- Closes one end of the lid of a sealed battery housing that works under water.
- Datum: middle of the housing's width, at the joint between lid and tub.
- The lid's bent shell is 1,120 mm wide outside and reaches 455 mm above the joint, with outer corners of 49.5 mm radius. Its flange's upper face lies 27 mm above the joint.
- Two tapped bosses, 32 mm across, are welded to the outer face at (± 510, 325) and carry a guard rail. The rail runs 57.7 mm outside the shell's end.
- Load: 0.049 MPa of water from outside.
- For 4 housings a year, 8 pieces.

A flat plate is enough here, since its short span is only 428 mm, from flange to roof. In 12.7 mm S355 the water gives 0.049 × 428² / (2 × 12.7²) = 28 MPa. The reserve is for the rail's bosses, which pass knocks straight into the plate.

It covers the ends of the shell instead of fitting inside it. The outline is therefore the shell's own outer shape: 1,120 mm wide, with top corners of 49.5 mm. The weld then runs along an open outside corner that can be reached and leak-tested, and a small error in the bent shell doesn't matter.

It is cut in one pass, without holes. The bosses are welded on, so no screw pierces the sealed wall.

The model, in FreeCAD:

```python
"""Rear lid end."""

import FreeCAD as App
import Part
from FreeCAD import Vector

T3 = 3.04
T10 = 9.53
T13 = 12.7
T25 = 25.4
SHIM = T3
SHELL_R = 40
FLANGE_Z = SHIM / 2 + T25
SPLIT_Z = 2000
ROOF_Z = 2455
REAR_HALF = 560

t = T13
height = ROOF_Z - SPLIT_Z
r = SHELL_R + T10

flat = Part.makeBox(2 * REAR_HALF, height - FLANGE_Z, t, Vector(-REAR_HALF, FLANGE_Z, 0))
shoulders = [
    e for e in flat.Edges
    if abs(e.CenterOfMass.y - height) < 1e-4 and abs(e.CenterOfMass.z - t / 2) < 1e-4
]

result = flat.makeFillet(r, shoulders)
Part.show(result)
```
